- Upper plate of an arm's elbow head: it holds the upright bearing housing between two side cheeks.
- Datum: the elbow's axis, x forwards.
- Cheeks 12.7 mm thick stand 184 mm apart, end at x = 135 and are welded beneath.
- The housing comes from below: a spigot 122 mm in diameter and 10 mm high, with eight M10 threads on a 140 mm circle. A brake disc lies on top under the same screws.
- A 19.05 mm thick stop lug stands on the centreline, x = -184 to -226. It takes 55 J, and no weld may rise beside it.
- A link swings up behind, to x = -219 at the deck's underside.
- The housing tips with 3.6 kN m. A second deck sits 135 mm lower, centre to centre.
- 60 a year.

Two decks 135 mm apart turn 3.6 kN m into 27 kN along each plate. In 12.7 mm plate the narrowest section, beside the bore at the screws, is 985 mm², so it sees 27 MPa. S355 keeps a reserve for the blows on the stop.

The plate is 209.4 mm wide, flush with the outsides of the cheeks. It ends at x = -213, which leaves 6 mm to the link.

The lug can't have fillets on top. I cut a notch 27 mm deep into the rear edge, 0.25 mm wider than the lug. A tongue on the lug fills the upper half, and the weld goes in from below.

The outline and screw holes are laser-cut. The bore has 0.1 mm of play on the spigot, which a laser can't hold in plate this thick, so it is first cut to 119 mm only. Welding pulls the plate, so the bore is finished to 122.1 mm afterwards, and the housing's seat on the underside is milled in the same setting to keep the axis upright.

The model, in build123d:

```python
"""Top deck. The lug's tenon fills the upper half of the notch in its rear edge, and the weld fills the lower."""

from collections import namedtuple
from math import cos, radians, sin
from build123d import *

T13 = 12.7
T19 = 19.05
CLEAR = {5: 5.5, 6: 6.6, 8: 9, 10: 11, 12: 13.5, 16: 17.5, 20: 22}
PILOT_PLAY = 0.1
WELD_FIT = 0.25
ELBOW_CIRCLE = 140
Stop = namedtuple("Stop", "radius z lug width striker d height thread stud")
ELBOW_STOP = Stop(205, 21, T19, 42, 20, 40, 32, 8, 9)  # 55 J: the loaded forearm at 0.8 m/s
ELBOW_TENON = (27, 6)  # length and depth: under the forearm there is no room for fillets, so this lug is let into the deck and welded from beneath
FORK_GAP = 184
ELBOW_X = 225
HEAD_FRONT = 360
TOP_DECK_X = 12
ELBOW_SPIGOT_D = 122
UP = (Align.CENTER, Align.CENTER, Align.MIN)


def ring(circle, count, start=0):
    """Places on a bolt circle."""
    return [polar(circle / 2, start + 360 * k / count) for k in range(count)]


def polar(radius, angle):
    return radius * cos(radians(angle)), radius * sin(radians(angle))


def cut_out(points, diameter):
    """Round holes in a sketch."""
    with Locations(*points):
        Circle(diameter / 2, mode=Mode.SUBTRACT)


def block(place, length, width, height, mode=Mode.ADD):
    with Locations(place):
        Box(length, width, height, align=UP, mode=mode)


FORK_WIDTH = FORK_GAP + 2 * T13
ELBOW_SCREWS = ring(ELBOW_CIRCLE, 8, 22.5)


def deck(rear, width, thickness, bore, holes=()):
    """A deck of the elbow head, about the elbow's axis."""
    with BuildPart() as plate:
        with BuildSketch():
            with Locations(((rear + HEAD_FRONT) / 2 - ELBOW_X, 0)):
                Rectangle(HEAD_FRONT - rear, width)
            Circle(bore / 2, mode=Mode.SUBTRACT)
            for points, diameter in holes:
                cut_out(points, diameter)
        extrude(amount=thickness)
    return plate.part


with BuildPart() as plate:
    add(deck(TOP_DECK_X, FORK_WIDTH, T13, ELBOW_SPIGOT_D + PILOT_PLAY, [(ELBOW_SCREWS, CLEAR[10])]))
    block((TOP_DECK_X - ELBOW_X, 0, 0), 2 * ELBOW_TENON[0], ELBOW_STOP.lug + WELD_FIT, T13, Mode.SUBTRACT)

result = plate.part
```
